Design the last gear of a mower's wheel drive, which turns the output shaft at 61 rpm with 47 N m, and 80 N m at peak, in grease. It meshes at 60 mm centres with a hardened 12-tooth pinion of module 1.25, profile shift +0.4, at a ratio of 7:1, and sits on a shaft ground to 22.03 mm with a 6 × 6 × 20 key that stands 2.5 mm proud. From the shaft's inner shoulder, where a bearing ends, the pinion's teeth reach from 9 to 24.5 mm and a collar stops the gear at 24; another gear, of 37.3 mm radius on the pinion's shaft, turns between 1 and 9. The housing leaves a radius of 55 mm, and 1,200 gears are needed a year.

A ratio of 7 gives 84 teeth, and a shift of -0.4 balances the pinion's and keeps the 60 mm centres. The tip diameter is then 106.5 mm, which clears the housing.

At 80 N m the tooth force is 80 / 0.0525 = 1,520 N. Over a 14 mm face and module 1.25 that is 87 N/mm², or about 200 MPa with the tooth's form factor, which suits case-hardened 16MnCr5. The gear is turned with rim and bore in one chucking, broached, hobbed, hardened, and its bore ground to 22.00 for a light press.

The neighbouring gear comes within 22.7 mm of this axis, so the toothed disc is set to one side and only a 34 mm hub passes beside it. The hub makes the seat 23 mm long. Over the keyway it keeps 3.2 mm of wall, and 2.9 mm at the keyway's corners, which is why the press stays light. Six 20 mm holes in the web save about 0.2 kg.

CAD program (CadQuery, mm):

```python
"""Final wheel. z = 0 is the hub's free end, 1 mm from the shaft's inner shoulder; the collar stops the gear at z = 23."""

import math
import cadquery as cq

LEAD_IN = 0.5
STAGE_2 = (1.25, 12, 84)
SHIFT = 0.4
BACKLASH = 0.06
WHEEL_2_W = 14
WHEEL_2_L = 23
WHEEL_2_HUB = 34
WEB_HOLES, WEB_HOLE_D, WEB_PCD = 6, 20, 66  # in the final wheel
GEAR_SEAT = 22
KEYS = {4: (4, 2.5, 1.8), 5: (5, 3, 2.3), 6: (6, 3.5, 2.8), 8: (7, 4, 3.3)}  # DIN 6885, by width: height, depth in shaft, in hub
GEAR_KEY = (6, 20)


def tip_radius(module, count, shift):
    return module * (count / 2 + 1 + shift)


def polar(r, a):
    return (r * math.cos(a), r * math.sin(a))


def toothed(module, count, shift, z):
    """Involute spur teeth of 20 degrees, one of them on +X."""
    pressure = math.radians(20)
    pitch, tip = module * count / 2, tip_radius(module, count, shift)
    base, root = pitch * math.cos(pressure), tip - 2.25 * module
    half = (math.pi / 2 + 2 * shift * math.tan(pressure)) / count - BACKLASH / 2 / pitch + math.tan(pressure) - pressure
    radii = [root + (tip - root) * k / 4 for k in range(5)]
    flank = [(r, half - math.tan(math.acos(base / r)) + math.acos(base / r)) for r in radii]
    step = 2 * math.pi / count
    teeth = cq.Workplane("XY", origin=(0, 0, z)).moveTo(*polar(root, -flank[0][1]))
    for a in (k * step for k in range(count)):
        teeth = (
            teeth.spline([polar(r, a - w) for r, w in flank[1:]], includeCurrent=True)
            .threePointArc(polar(tip, a), polar(tip, a + flank[-1][1]))
            .spline([polar(r, a + w) for r, w in flank[-2::-1]], includeCurrent=True)
            .threePointArc(polar(root, a + step / 2), polar(root, a + step - flank[0][1]))
        )
    return teeth.close()


def hub_keyway(bore, key, length):
    """The broached keyway of a hub, toward +X."""
    width = key[0]
    return cq.Workplane("XY").box(bore / 2 + KEYS[width][2], width, length, centered=(False, True, False))


hub = (
    cq.Workplane("XY")
    .circle(WHEEL_2_HUB / 2)
    .extrude(WHEEL_2_L - WHEEL_2_W)
    .faces("<Z")
    .chamfer(LEAD_IN)
)
gear = toothed(STAGE_2[0], STAGE_2[2], -SHIFT, WHEEL_2_L - WHEEL_2_W).extrude(WHEEL_2_W)

wheel = (
    hub.union(gear)
    .faces(">Z")
    .workplane(origin=(0, 0, 0))
    .hole(GEAR_SEAT)
    .edges(cq.selectors.RadiusNthSelector(0))
    .chamfer(LEAD_IN)
    .cut(hub_keyway(GEAR_SEAT, GEAR_KEY, WHEEL_2_L))
)

result = (
    wheel.faces(">Z")
    .workplane(origin=(0, 0, 0))
    .polarArray(WEB_PCD / 2, 180 / WEB_HOLES, 360, WEB_HOLES)
    .hole(WEB_HOLE_D)
)
```
